This leg of a toy cockroach carries no weight; it only rocks as the toy drives. Millimetres: x outward from the middle, y rearward, z from the ground.

- Axis: along x, at y −6.5, z 12.
- Inner bearing: bore 4.6, x 17.3 to 22.45, open space behind. The leg goes in from outside, without tools, and must stay in.
- Outer bearing: 5.4 bore in a wall at x 26 to 26.9, open above. The leg, already in its inner bearing, is lowered into it; then a rib of the shell closes it at z 15.
- Drive: a rod at x 22.6 to 24 slides 3 each way along y. It rides on this leg's axle, in a slot 4.6 high. Its 2.4 pin, x 24 to 25.5, stands 1.15 behind and 4.55 above the axis at mid-stroke.
- Shell rim above the root: z 19.
- Reach: an insect's knee, shin and foot, no further out than x 100, never touching the ground.
- Someone will lift the 55 g toy by this foot.
- Mould without side cores; 200,000 a year.

The leg must snap in, so it is PP, which bears the bending. It is injection moulded as a channel with 0.7 mm walls, open below, and needs no side core.

The axle is 4.4 mm thick, and its end is split by a 1.5 mm gap. Two barbs, 0.4 mm proud, close by 0.3 mm each to pass the bore and open behind it. Outside, a 5.2 mm journal runs in the wall.

An upright fork with a 2.6 mm slot takes the pin. With the pin 1.15 ± 3 mm behind the axis and 4.55 mm above it, the leg rocks from −42° to 22°. The shin falls toward the foot, but is lifted by 9° (`MIDDLE_LIFT`), so at the low end its lowest point passes 3.1 mm above the ground. Play lets the foot sink by 1.3 mm in the bearings and 0.4 mm in the fork, which leaves 1.4 mm. With a lift of 6° the foot would pass at 1.7 mm; play would use all of that up, and the foot could graze the ground.

Lifted by the foot, the toy puts 0.54 N × 60 mm = 32 N mm into the journal, about 2.3 MPa; the split end sees about 3.5. The wall that carries the axle is 1.4 mm thick, with a gusset behind it.

The part in CadQuery (millimetres):

```python
"""Left middle leg."""

import cadquery as cq
from math import cos, hypot, radians, sin, sqrt, tan

LEG_WALL = 0.7
DRAFT, SHUT_OFF = 1.5, 4  # of walls; of the edges of windows and steps, beside which the halves of a mould shut on each other
PLAY = 0.2  # running fits, on the diameter
WHEEL_Y = 7.5
HIP_SPAN, HIP_Z = 14, 12  # the middle and rear legs rock about cross axes before and behind the wheels
MIDDLE_Y = WHEEL_Y - HIP_SPAN
KNEE_R, KNEE_W = 6.2, 7.1
SHIN = [[(1.5, 0, 5.9, 6.8, 2.2), (21, 0, -2.2, 6.2, 2.4)], [(8.4, 0, -2.2, 7.1, 0.5), (18.4, 0, -6.6, 6.8, 0.5)], [(18, 0, -1.9, 5.1, 1.8), (31, 0, -8.2, 4.7, 1.8)],
        [(28, 0, -8.9, 4.4, 1.6), (41.5, 0, -8.3, 3.7, 1.5), (43.6, 0, -9.3, 3.1, 1.2)]]
SHIN_EDGE = [(5.6, -2.6), (8.2, -3.6), (9, -6), (17.5, -10.4), (19.5, -10.4), (21, -10), (30, -13.4), (46, -11.3)]
SHIN_PAD, SHIN_ANKLE = (8, 12.5, 3, 0.7), (30, -9.2, 3.9, 3.2)  # from, to, half width, height; along, height, radius, half width
TOE_PAD = (35.5, 39.5, 1.9, 0.3)
TOE_NOTCH = [(-2.1, 0, 0.9), (1.5, -3.2), (1.5, 3.2)]  # between the two claws, from their tips
MIDDLE_KNEE, MIDDLE_SWEEP, MIDDLE_LIFT = (45.8, -6.8, 23), 22.5, 9  # the lift keeps the rocking foot off the ground, with all play taken up
HIP_X = 27.5  # where the thighs begin
THIGH_H = 6.8
MIDDLE_THIGH = [(HIP_X, MIDDLE_Y, HIP_Z + THIGH_H / 2, 5.8, 2), (31, MIDDLE_Y, HIP_Z + THIGH_H / 2 + 1, 6, 2)]
HIP_WALL = 2  # the end wall that carries a leg's axle is so many walls thick
ROD_PIN = 2.4
STUB_D, JOURNAL_D = 4.4, 5.2
BARB, BARB_L, PRONG_GAP, PRONG_L = 0.4, 1.1, 1.5, 5.3  # the split end of a leg's axle snaps through the inner bearing
LEVER_X = (24.15, 25.85)
MIDDLE_PIN = (1.15, 4.55)
MIDDLE_FORK = (7.1, 3.8)
LID_Z = 17.3


def slope(angle):
    return tan(radians(angle))


def shifted(outline, dx, dy):
    return [(p[0] + dx, p[1] + dy, *p[2:]) for p in outline]


def inset(outline, by):
    """An anticlockwise outline, drawn in by so much. Points in line with their neighbours drop out."""
    points = []
    for before, point, after in zip([outline[-1], *outline], outline, [*outline[1:], outline[0]]):
        here = cq.Vector(*point[:2])
        a, b = (here - cq.Vector(*before[:2])).normalized(), (cq.Vector(*after[:2]) - here).normalized()
        turn = a.cross(b).z / (1 + a.dot(b))
        if abs(turn) > 1e-6:
            moved = here + cq.Vector(-a.y - b.y, a.x + b.x) * (by / (1 + a.dot(b)))
            size = point[2] if len(point) > 2 else 0
            points.append((moved.x, moved.y, size and max(size - by * turn, 0.15)))
    return points


def ring(corners, sizes):
    """A closed wire through corners in space, each blended over its size."""
    ends = []
    for before, here, after, size in zip([corners[-1], *corners], corners, [*corners[1:], corners[0]], sizes):
        ends.append([here + (to - here).normalized() * min(size, 0.47 * (to - here).Length) for to in (before, after)])
    edges = []
    for (enter, leave), here, size, (following, _) in zip(ends, corners, sizes, [*ends[1:], ends[0]]):
        edges += [cq.Edge.makeBezier([enter, here, leave])] if size else []
        edges.append(cq.Edge.makeLine(leave, following))
    return cq.Wire.assembleEdges(edges)


def level(outline, z, by=0.0):
    """The outline as a wire at height z."""
    points = inset(outline, by)
    return ring([cq.Vector(x, y, z) for x, y, _ in points], [p[2] for p in points])


def tower(outline, z, z0, z1, draft=DRAFT, by=0.0):
    """A drafted prism from z0 to z1 that has the outline at height z; it narrows upward if the draft is positive."""
    return cq.Solid.makeLoft([level(outline, end, by + (end - z) * slope(draft)) for end in (z0, z1)], True)


def box(x0, x1, y0, y1):
    return [(x0, y0), (x1, y0), (x1, y1), (x0, y1)]


def under(edge, reach=60, lean=0):
    """All that lies below an edge line, which runs along x; its two ends may lean."""
    points = [*edge, *[(a + way * (z + 30) * slope(lean), -30) for (a, z), way in ((edge[-1], 1), (edge[0], -1))]]
    return cq.Workplane("XZ", origin=(0, reach, 0)).polyline(points).close().extrude(2 * reach)


def between(rows, at):
    """The row at a place, on the straight line through the two nearest rows."""
    a, b = next(((a, b) for a, b in zip(rows, rows[1:]) if at <= b[0]), rows[-2:])
    return [p + (q - p) * (at - a[0]) / (b[0] - a[0]) for p, q in zip(a, b)]


def limb(rows, wall=0.0, foot=-20, butt=1):
    """A drafted bar with rounded top edges, running down to foot; with a wall, the room in it. Its first end is butt walls thick."""
    sections = []
    for k, (at, across, top, half, size) in enumerate(rows):
        way = (k == len(rows) - 1) - (k == 0)
        a, b = rows[max(k - 1, 0)], rows[min(k + 1, len(rows) - 1)]
        climb = (b[2] - a[2]) / (b[0] - a[0])
        top, half, spread = top - wall * (hypot(1, climb) + way * climb), half - wall, (top - foot) * slope(DRAFT)
        at -= way * wall * (1 if k else butt)
        corners = [(at + way * spread, across - half - spread, foot), (at + way * spread, across + half + spread, foot), (at, across + half, top), (at, across - half, top)]
        size = max(size - 0.8 * wall, 0.3)
        sections.append(ring([cq.Vector(*p) for p in corners], [0, 0, size, size]))
    return cq.Solid.makeLoft(sections, True)


def barrel(at, z, radius, half, wall=0.0, foot=-20, bevel=0.0):
    """A knee or ankle: half a cylinder on drafted walls; an ankle's ends are bevelled."""
    lean, sections = radians(DRAFT), []
    steps = [(radius - wall - bevel, half - wall), (radius - wall, half - wall - bevel)] if bevel else [(radius - wall, half - 1.2 * wall)]
    for r, v in [*steps, *[(r, -v) for r, v in reversed(steps)]]:
        side, waist = r * cos(lean), z + r * sin(lean)
        low = side + (waist - foot) * slope(DRAFT)
        points = [cq.Vector(at + u, v + v / abs(v) * (z - w) * slope(DRAFT), w) for u, w in ((side, waist), (0, z + r), (-side, waist), (-low, foot), (low, foot))]
        lines = [cq.Edge.makeLine(p, q) for p, q in zip(points[2:], [*points[3:], points[0]])]
        sections.append(cq.Wire.assembleEdges([cq.Edge.makeThreePointArc(*points[:3]), *lines]))
    return cq.Solid.makeLoft(sections, True)


def toe_notch(along, across, top, wall):
    return tower(shifted(TOE_NOTCH, along, across), top, top - 27, top + 4, -1, -wall)


def knee_place(knee, sweep):
    return cq.Location(cq.Vector(*knee), cq.Vector(0, 0, 1), sweep)


def lifted(rows, lift, column):
    return [(*r[:column], r[column] + r[0] * slope(lift), *r[column + 1:]) for r in rows]


def thigh(root, knee, wall=0.0, foot=0):
    return limb([*root, (knee[0] - 2.5, knee[1], knee[2] + 4.4, 5.9, 2)], wall, foot, butt=HIP_WALL)


def pad(rows, start, end, half, rise):
    """The rows of a pad that lies on a limb."""
    return [(at, across, top + rise, half, 0.6) for at, across, top, *_ in (between(rows, start), between(rows, end))]


def short_leg_body(root, knee, sweep, lift, wall=0.0, foot=0):
    """Thigh, knee, shin and foot of a front or middle leg."""
    low = foot - knee[2]
    at, z, radius, half = SHIN_ANKLE
    lower = barrel(0, 0, KNEE_R, KNEE_W, wall, low).fuse(
        *[limb(lifted(rows, lift, 2), wall, low + 0.1 * (k + 1)) for k, rows in enumerate(SHIN)],
        limb(lifted(pad(SHIN[0], *SHIN_PAD), lift, 2), wall, -3 - wall),
        barrel(at, z + at * slope(lift), radius, half, wall, low + 0.45, bevel=1.1 - wall / 2),
    )
    lower = lower.cut(toe_notch(*lifted(SHIN[-1], lift, 2)[-1][:3], wall)).clean()
    return lower.moved(knee_place(knee, sweep)).fuse(thigh(root, knee, wall, foot + 0.5)).clean()


def short_leg_underside(root, knee, sweep, lift):
    """All below the lower edge: under the toothed shin and round the knee, and under the thigh."""
    place = knee_place(knee, sweep)
    low = root[0][2] - THIGH_H
    edge = lifted(SHIN_EDGE, lift, 1)
    (a, low_a), (b, low_b) = edge[2:4]
    teeth = [(a + (b - a) * k / 10, low_a + (low_b - low_a) * k / 10 + 0.45 * (k % 2)) for k in range(1, 10)]
    heel_u = SHIN_EDGE[0][0]
    heel_w = -sqrt(KNEE_R**2 - heel_u**2)
    shin_side = under([(-heel_u, heel_w), (heel_u, heel_w), *edge[1:3], *teeth, *edge[3:]], 20, SHUT_OFF)
    shin_side = shin_side.cut(cq.Solid.makeCylinder(KNEE_R, 50, cq.Vector(0, -25, 0), cq.Vector(0, 1, 0)))
    thigh_side = under([(root[0][0] - 2, low), (root[1][0], low), (knee[0] - 4.5, knee[2] - 3.4), (knee[0] + 5, knee[2] - 3.4)], lean=SHUT_OFF)
    # the thigh's walls run on into the knee at their full depth
    kept = cq.Workplane(obj=tower(box(-20, 0, -30, 30), 0, -60, 20, 0).moved(place)).cut(thigh_side)
    shin_side = cq.Workplane(obj=shin_side.val().moved(place)).cut(kept)
    thigh_side = thigh_side.cut(tower(box(0.3 - heel_u, 60, -30, 30), -3.4, -60, 20, -SHUT_OFF).moved(place))
    return cq.Workplane().newObject([shin_side.val(), thigh_side.val()])


def short_leg(root, knee, sweep, lift):
    place = knee_place(knee, sweep)
    toe = lifted(pad(SHIN[-1], *TOE_PAD), lift, 2)
    hub = cq.Solid.makeCylinder(KNEE_R / 2, 4 * KNEE_W, cq.Vector(0, -2 * KNEE_W, 0), cq.Vector(0, 1, 0))
    hub = hub.intersect(tower(box(-KNEE_R, KNEE_R, -KNEE_W - 0.1, KNEE_W + 0.1), -KNEE_R / 2, -KNEE_R, KNEE_R, 0.6))
    return (
        cq.Workplane(obj=short_leg_body(root, knee, sweep, lift))
        .union(limb(toe, foot=toe[0][2] - 1.5).moved(place))
        .union(hub.moved(place))  # hub of the knee
        .cut(short_leg_body(root, knee, sweep, lift, LEG_WALL, -1))
        .cut(short_leg_underside(root, knee, sweep, lift))
    )


MIDDLE_LEG = (MIDDLE_THIGH, MIDDLE_KNEE, MIDDLE_SWEEP, MIDDLE_LIFT)
STUB_FROM = LID_Z - 0.2 - BARB_L


def hip(y, pin, fork, inside):
    """Axle, forked lever and gusset of a rocking leg."""
    arm, half = fork
    slot, root = (ROD_PIN + PLAY) / 2, pin[1] - ROD_PIN / 2 - 0.3
    rows = [(-JOURNAL_D / 2 - 0.2, 1.4), (0, half), (root, half - 0.2), (arm, slot + 1)]  # above the axis, half width
    rib_rows = [(down, JOURNAL_D / 2 + down * slope(SHUT_OFF)) for down in (THIGH_H / 2, 0)]
    stub_end, journal_from = STUB_FROM + BARB_L, LEVER_X[0] + 0.5

    journal = cq.Workplane("YZ", origin=(journal_from, y, HIP_Z)).circle(JOURNAL_D / 2).extrude(HIP_X + 0.4 - journal_from)
    part = cq.Workplane("YZ", origin=(stub_end, y, HIP_Z)).circle(STUB_D / 2).extrude(journal_from - stub_end).union(journal)
    for s in (1, -1):
        part = part.union(cq.Solid.makeCone(STUB_D / 2, STUB_D / 2 - BARB_L * slope(25), BARB_L, cq.Vector(stub_end, y + s * BARB, HIP_Z), cq.Vector(-1, 0, 0)))
    part = part.cut(cq.Workplane("XY", origin=(STUB_FROM, y, HIP_Z)).slot2D(2 * PRONG_L, PRONG_GAP).extrude(STUB_D, both=True))

    rib = cq.Solid.makeLoft([level(box(HIP_X - 0.3 + down * slope(1), HIP_X + 0.4, y - half, y + half), HIP_Z - down) for down, half in rib_rows], True)
    lever = cq.Solid.makeLoft([level(box(*LEVER_X, y - half, y + half), HIP_Z + up, abs(up) * slope(0.6)) for up, half in rows], True)
    gusset = (
        cq.Workplane(obj=tower(box(HIP_X + 0.5, HIP_X + 7, y - LEG_WALL / 2, y + LEG_WALL / 2), HIP_Z - 2, HIP_Z - 3, HIP_Z + 10, -0.6))
        .intersect(inside)
        .cut(under([(HIP_X, HIP_Z - 2.8), (HIP_X + 2, HIP_Z - 2.8), (HIP_X + 7.5, HIP_Z + 9)]))
    )
    return (
        part.union(rib)  # rib under the axle
        .union(lever)
        .cut(tower(box(LEVER_X[0] - 1, LEVER_X[1] + 1, y - slot, y + slot), HIP_Z + root, HIP_Z + root, HIP_Z + arm + 1, -0.8))
        .union(gusset)
    )


def make_left_middle_leg():
    inside = thigh(MIDDLE_THIGH, MIDDLE_KNEE, LEG_WALL / 2)
    return short_leg(*MIDDLE_LEG).union(hip(MIDDLE_Y, MIDDLE_PIN, MIDDLE_FORK, inside))


result = make_left_middle_leg()
```
